This piece joins two folding propeller blades to a drone's motor. Origin: the motor's top face on its axis, z up, mm.

- Motor: a 22 mm round face, two M3 threads at (0, ±7), and a 6.98 mm shaft head that stands 2.5 proud and centres the piece.
- Blades pivot at (±24, 0). Each root is 20 wide with a 10 mm end radius and 5.5 thick, between two washers 18 × 1.
- A 2.5 mm cap lies on top and shares the load.
- Pivot screws enter from above: shoulder 4 × 12, then M3 × 4. Each must clamp its root.
- Folded blades stop square to the line between the pivots.
- At 5,500 rpm each blade pulls outward with 1.3 kN; thrust is 60 N in all.
- Outdoors, dusty. 800 a year.

Half of each blade's 1.3 kN comes into this piece through the pivot screw, the other half into the cap. The holder is milled from aluminium 6061-T6 and anodised.

Its floor is 6 mm thick, with a 7.5 mm gap above it for root and washers. The 12 mm shoulder passes 2.5 mm of cap and the gap, so 2 mm enters the floor. The seat is 2.4 mm deep: the shoulder never bottoms, and the M3 thread below clamps the root. Bearing in the seat is 650/(4 × 2) = 81 MPa.

A 20 mm wide strip with round ends matches the roots, and widens to 22 mm over the motor's face. A 9 mm web in the middle holds the 7 mm centring bore and both screw holes. Walls with faces at x ±14 stop a folded blade, because the flank of its root lies 10 mm from the pivot. Web and walls also support the cap.

CAD program (build123d, mm):

```python
"""Blade holder."""

import math
from build123d import *

M3_CLEAR = 3.4
SHAFT_HEAD = 7
BELL_HUB = 22
HOLDER_SCREW_Y = 7
BLADE_PIVOT, BLADE_PIN = 24, 4
ROOT_T = 5.5
ROOT_R = 10
WASHER_T = 1
HOLDER_T = 6
HOLDER_GAP = ROOT_T + 2 * WASHER_T
HOLDER_W = 2 * ROOT_R
SHOULDER_SEAT = 2.4
HOLDER_WINDOW = (4.5, 10.6)
UP = Vector(0, 0, 1)
DOWN = Vector(0, 0, -1)
ON_BASE = (Align.CENTER, Align.CENTER, Align.MIN)


def on(point, normal):
    """The place at a point whose z is that normal."""
    return Plane(Vector(point), z_dir=normal).location


def rod(point, along, d, length, mode=Mode.ADD):
    with Locations(on(point, along)):
        Cylinder(d / 2, length, align=ON_BASE, mode=mode)


def hole(point, along, d, depth):
    rod(point, along, d, depth, Mode.SUBTRACT)


def inside_corners(sketch, radius):
    """The corners at which a lug leaves a circle of that radius."""
    return [v for v in sketch.vertices() if abs(math.hypot(v.X, v.Y) - radius) < 1e-4 and min(abs(v.X), abs(v.Y)) > 1e-4]


def holder_plan():
    with BuildSketch() as plan:
        SlotCenterToCenter(2 * BLADE_PIVOT, HOLDER_W)
        Circle(BELL_HUB / 2)
        fillet(inside_corners(plan, BELL_HUB / 2), 6)
    return plan.sketch


stop = BLADE_PIVOT - ROOT_R
with BuildPart() as p:
    extrude(holder_plan(), HOLDER_T + HOLDER_GAP)
    with BuildSketch(Plane.XY.offset(HOLDER_T)):
        for side in (1, -1):
            with Locations((side * (stop + ROOT_R + 1), 0)):  # the walls at which a folded blade stops
                Rectangle(2 * ROOT_R + 2, 2 * HOLDER_W)
            with Locations((side * BLADE_PIVOT, 0)):
                Circle(ROOT_R + 0.5)
            with Locations((side * sum(HOLDER_WINDOW) / 2, 0)):
                Rectangle(HOLDER_WINDOW[1] - HOLDER_WINDOW[0], 2 * HOLDER_W)
    extrude(amount=HOLDER_GAP, mode=Mode.SUBTRACT)
    hole((0, 0, 0), UP, SHAFT_HEAD, HOLDER_T + HOLDER_GAP)
    for side in (1, -1):
        hole((0, side * HOLDER_SCREW_Y, 0), UP, M3_CLEAR, HOLDER_T + HOLDER_GAP)
        hole((side * BLADE_PIVOT, 0, 0), UP, 3, HOLDER_T)
        hole((side * BLADE_PIVOT, 0, HOLDER_T), DOWN, BLADE_PIN, SHOULDER_SEAT)

result = p.part
```
